This pin joins a hydraulic cylinder to the folding frame that carries a subsea vehicle's search coils. Two aluminium plates, each 10 mm thick with a 40 mm hole, stand 120 mm apart over their outer faces. The cylinder's eye sits midway between them, 30 mm wide, with a bronze bush of 40.1 mm bore. The cylinder's relief valves open at 20 kN. The frame turns slowly through 90°, in sea water, and the crew must be able to draw the pin with hand tools. Four are needed a year.

The plates hold the pin 110 mm apart, centre to centre, and the eye loads its middle. With the load spread over 30 mm, the moment is 20 × 110/4 − 20 × 30/8 = 475 N m. On a diameter of 39.8 mm that is 77 MPa, modest for stainless 316, which also lets the pin live in salt water without a coating. Each plate sees 10,000/(10 × 39.8) = 25 MPa of bearing pressure.

The pin is turned from bar. A 50 mm head, 6 mm thick, stops it at one side. The other end has an M16 thread, 30 mm deep, for a bolt and large washer. The shank is 120.5 mm long, so the washer tightens on the pin and leaves the plates unclamped. A 1 mm chamfer helps it through the three holes.

The pin is loose in all three holes. With a plain round head, nothing holds it while the bolt is undone: the two turn together, and the pin can't be relied on to come out with hand tools. So the head has two milled flats, 41 mm apart and over its full 6 mm, for a spanner; they still clear the 39.8 mm shank. On the vehicle a fixed plate stands 1 mm off the head, so the frame comes off first, together with its cylinders, and the pin is drawn then.

CAD program (FreeCAD, mm):

```python
"""Crank pin."""

import FreeCAD as App
import Part
from FreeCAD import Vector

PITCH = {3: 0.5, 6: 1, 8: 1.25, 10: 1.5, 12: 1.75, 16: 2, 20: 2.5}
PIN, TRACKER_PIN, PIN_PLAY, PIN_HEAD = 30, 40, 0.2, (10, 6)  # clevis pins; the head's excess and height
KEEPERS = {PIN: (12, 25), TRACKER_PIN: (16, 30)}  # the bolt in a pin's end
Z = Vector(0, 0, 1)
BOOM = 100
GUSSET = 10
HEAD_FLATS = 41  # across the head's two flats, for the spanner that holds the pin while its bolt is undone


def drilled(d, start, depth):
    """Blind holes that end in the drill's point."""
    hole = turned((0, 0), (d, 0), (d, depth), (0, depth + 0.3 * d))
    return hole.translated(start)


def tapped(d, start, depth):
    """Blind threads, drilled two pitches deeper."""
    pitch = PITCH[d]
    bore = Part.makeCylinder(d / 2, depth, start, Z)
    return bore.fuse(drilled(round(d - pitch + 0.01, 1), start, depth + 2 * pitch))


def turned(*profile):
    """Revolves a half section of (diameter, z) corners about Z."""
    points = [Vector(0, d / 2, z) for d, z in profile]
    face = Part.Face(Part.makePolygon(points + points[:1]))
    return face.revolve(Vector(0, 0, 0), Z, 360)


def clevis_pin(grip, pin=PIN):
    """Head on z = 0, shank down through the grip, lead-in and thread for the keeper bolt."""
    d, end, head, (thread, length) = pin - PIN_PLAY, -grip - 0.5, pin + PIN_HEAD[0], KEEPERS[pin]
    body = turned((0, end), (d - 2, end), (d, end + 1), (d, 0), (head, 0), (head, PIN_HEAD[1] - 1), (head - 2, PIN_HEAD[1]), (0, PIN_HEAD[1]))
    return body.cut(tapped(thread, Vector(0, 0, end), length))


pin = clevis_pin(BOOM + 2 * GUSSET, TRACKER_PIN)
head = TRACKER_PIN + PIN_HEAD[0]
for y in (HEAD_FLATS / 2, -HEAD_FLATS / 2 - head):
    # passes clear of the shank
    pin = pin.cut(Part.makeBox(head, head, 3 * PIN_HEAD[1], Vector(-head / 2, y, -1.5 * PIN_HEAD[1])))

result = pin.removeSplitter()
Part.show(result)
```
